The last gear of a small robot car's gearbox, together with the shaft end that carries the wheel. Z is measured along the axis from the gearbox seam.
- Driven by a nylon pinion: 10 teeth, module 0.75, profile shift +0.35, Z 4.9 to 7.8, 11.25 mm away. It must turn at half the pinion's speed.
- An idling gear on the same axis ends at Z 4.9.
- A 2 mm knurled steel core, ending at Z 10, joins this part to the other half of the shaft and must not slip.
- Case bearing: 5.6 mm hole from Z 8 to 9.4, with its thrust face at Z 8.
- Wheel: fits a 5.4 mm shaft with flats 3.6 mm apart and 7.9 mm long, ending at Z 18.4. Two barbs, 0.08 mm high, sit 1.6 mm from the shaft's end.
- Loads: 0.118 N·m with the wheel held; 95 N·mm of bending at the bearing.
- 80,000 a year.

Gear and shaft end are one acetal moulding, so the torque never crosses a joint on its way to the wheel. Acetal runs well against the nylon pinion and in a plain greased hole. The mould needs two slides for the flats and their grooves.

The gear has 20 teeth and fills Z 5.1 to 7.8. With the wheel held, the teeth carry 118 / 7.5 = 16 N. At one tooth's tip that gives 6 x 16 x 1.05 / (2.7 x 1.09²) = 31 MPa. The gear's face stops 0.2 mm short of the case and takes the thrust.

The bore for the core is 1.98 mm, so the press stretches the plastic by 1%. It ends at Z 10, half a millimetre before the flats begin, and so the flatted end stays solid. There, 95 N·mm across the 3.6 mm thickness gives about 10 MPa.

A groove 0.1 mm deep crosses each flat for the wheel's barbs. A shallow well in the end keeps the gate's stub below the surface.

The model, in CadQuery:

```python
"""Output gear."""

import math
import cadquery as cq

CASE_DRAFT = 1.5
JOURNAL_Z = 8
PRESS = 0.02  # steel of 2 mm in plastic: 1% of strain, a hoop stress under 25 MPa
END_PLAY, LEAD_IN = 0.2, 0.3  # at each thrust face; chamfer
PRESSURE_ANGLE = 20
THINNING = 0.05
ROOT_ROUND = 0.35  # in modules


class Gear:
    def __init__(self, teeth, module, shift, tip, root, foot):
        self.teeth, self.module = teeth, module
        self.shift, self.tip, self.root, self.foot = shift, tip, root, foot  # profile shift, tip and root radius, a tooth's width at the root


SLOW_WHEEL = Gear(20, 0.75, -0.35, 8.1, 6.4, 1.4)
GATE_SINK = 0.4
GATE_WELL = 2  # in each end of the shaft
SECOND_Z = (-3.3, -1.3, 0.6, 4.9)
OUTPUT_Z = (SECOND_Z[3] + END_PLAY, JOURNAL_Z - END_PLAY)
SHAFT_D, SHAFT_FLATS, SHAFT_END, FLAT_L = 5.4, 3.6, 18.4, 7.9  # TT gearmotor: double-D shaft, 36.8 long
CATCH_AT, CATCH_L, CATCH_DEEP, CATCH_RAMP = 1.6, 1.6, 0.1, 0.4  # a groove across each flat, for the wheel's barbs
CORE_D = 2
CORE_L = 20


def slope(degrees):
    return math.tan(math.radians(degrees))


def ring(*points):
    """A body turned about Z from (radius, height) corners."""
    return cq.Workplane("XZ").polyline(points).close().revolve(360, (0, 0, 0), (0, 1, 0))


def drafted(d, z0, z1, angle):
    """A round boss or core pin: d across at z0, narrowing toward z1."""
    return ring((0, z0), (d / 2, z0), (d / 2 - abs(z1 - z0) * slope(angle), z1), (0, z1))


def bore(d, z0, z1):
    """A straight bore from z0 to z1, with a lead-in at its mouth."""
    return ring((0, z0), ((d + LEAD_IN) / 2, z0), (d / 2, z0 + math.copysign(LEAD_IN, z1 - z0)), (d / 2, z1), (0, z1))


def catches(z, deep, wide):
    """What the two grooves take from the shaft's flats, and what the two barbs add to a socket."""
    flat, half = SHAFT_FLATS / 2, CATCH_L / 2
    return (
        cq.Workplane("YZ")
        .polyline([(flat, z - half), (flat - deep, z - half + CATCH_RAMP), (flat - deep, z + half - CATCH_RAMP), (flat, z + half)])
        .close()
        .extrude(wide / 2, both=True)
        .mirror("XZ", union=True)
    )


def base_radius(gear):
    return gear.module * gear.teeth / 2 * math.cos(math.radians(PRESSURE_ANGLE))


def half_tooth(gear, r):
    """Half the angle that an involute tooth fills at radius r."""
    alpha, beta = math.radians(PRESSURE_ANGLE), math.acos(base_radius(gear) / r)
    thickness = gear.module * (math.pi / 2 + 2 * gear.shift * math.tan(alpha)) - THINNING
    return thickness / (gear.module * gear.teeth) + math.tan(alpha) - alpha - math.tan(beta) + beta


def spur_gear(gear, z0, z1):
    """A spur gear with one tooth on +X: involute from the base circle out, straight below it, and rounded into the root."""
    base, foot, pitch = base_radius(gear), gear.foot / (2 * gear.root), 2 * math.pi / gear.teeth
    middle = (base + gear.tip) / 2

    def at(r, angle):
        return r * math.cos(angle), r * math.sin(angle)

    outline = cq.Workplane("XY", origin=(0, 0, z0)).moveTo(*at(gear.root, -foot))
    for k in range(gear.teeth):
        turn = k * pitch
        low = [at(r, turn - half_tooth(gear, r)) for r in (base, middle, gear.tip)]
        high = [at(r, turn + half_tooth(gear, r)) for r in (gear.tip, middle, base)]
        outline = (
            outline.lineTo(*low[0])
            .threePointArc(low[1], low[2])
            .lineTo(*high[0])
            .threePointArc(high[1], high[2])
            .lineTo(*at(gear.root, turn + foot))
            .lineTo(*at(gear.root, turn + pitch - foot))
        )
    return (
        outline.close()
        .extrude(z1 - z0)
        .edges("|Z")
        .filter(lambda e: math.hypot(e.Center().x, e.Center().y) < (gear.root + base) / 2)
        .fillet(ROOT_ROUND * gear.module)
    )


def shaft_end():
    """One end of the double shaft along +Z, from its thrust face: journal, flats and their grooves."""
    shoulder, r, flat = OUTPUT_Z[1], SHAFT_D / 2, SHAFT_FLATS / 2
    grooves = catches(SHAFT_END - CATCH_AT, CATCH_DEEP, SHAFT_D)
    flats = (
        cq.Workplane("YZ")
        .polyline([(flat, SHAFT_END - FLAT_L), (SHAFT_D, SHAFT_END - FLAT_L), (SHAFT_D, SHAFT_END), (flat - LEAD_IN, SHAFT_END), (flat, SHAFT_END - LEAD_IN)])
        .close()
        .extrude(SHAFT_D, both=True)
        .mirror("XZ", union=True)
    )
    return (
        ring((0, shoulder), (r, shoulder), (r, SHAFT_END - LEAD_IN), (r - LEAD_IN, SHAFT_END), (0, SHAFT_END))
        .cut(flats)
        .cut(grooves)
        .cut(drafted(GATE_WELL, SHAFT_END, SHAFT_END - GATE_SINK, CASE_DRAFT))
    )


back, face = OUTPUT_Z
result = (
    spur_gear(SLOW_WHEEL, back, face)
    .union(shaft_end())
    .cut(bore(CORE_D - PRESS, back, CORE_L / 2))
)
```
